Between a fixed base and the yoke that swivels above it, a ball bearing lies open at the top. This ring carries the yoke's weight to that bearing and covers it. Datum: the swivel axis and the bearing's top face, which is flush with the base.

- Bearing: 25 x 37 x 7; its inner ring is 28.8 mm outside. Only that ring turns.
- Post: up to 24.98 mm across, passing through. The ring slides down over it.
- Yoke hub: 37 mm across, underside at 4 mm.
- Load: 20 N downward plus about 1 kg of yoke and rotors, 30 N in all.
- A recess for a hand lever begins 40 mm from the axis.
- Dust and dropped screws must not fall straight into the bearing. The ring is in plain view.
- Two needed a year.

The ring must touch the turning part of the bearing and nothing else. Its underside therefore has a land 28 mm across and 0.5 mm high, inside the 28.8 mm inner ring; the rest hovers 0.5 mm above the base. The land has about 100 mm² of contact, so 30 N presses with 0.3 MPa.

The outside is 47 mm, which overlaps the 37 mm bearing by 5 mm all round and stays well clear of the lever's recess. Anything that falls meets the ring first, and then only a 0.5 mm gap.

It is turned from aluminium 6061, bored to 25 mm to slide over the post, and parted off. The underside is then faced in soft jaws, so that land and top are parallel at 4 mm. Both bore edges are broken by 0.3 mm. The top edge has a 2 mm radius, and the ring is anodised black.

CAD program (OpenSCAD, mm):

```openscad
// Post ring.

$fn = 180;

shoulder_d = 28;
ring_d = 47;
ring_h = 4;
ring_gap = 0.5;
ring_bore = 25;
ring_edge = 2;
ring_break = 0.3;

module ring_profile() {
    polygon(concat(
        [
            [ring_bore / 2 + ring_break, 0],
            [shoulder_d / 2, 0],  // bears on the inner ring only
            [shoulder_d / 2, ring_gap],
            [ring_d / 2, ring_gap]
        ],
        // rounded top edge
        [for (a = [0 : 5 : 90])
            [ring_d / 2 - ring_edge + ring_edge * cos(a),
             ring_h - ring_edge + ring_edge * sin(a)]],
        // bore, chamfered at both ends
        [
            [ring_bore / 2 + ring_break, ring_h],
            [ring_bore / 2, ring_h - ring_break],
            [ring_bore / 2, ring_break]
        ]
    ));
}

module ring() {
    rotate_extrude() ring_profile();
}

ring();
```
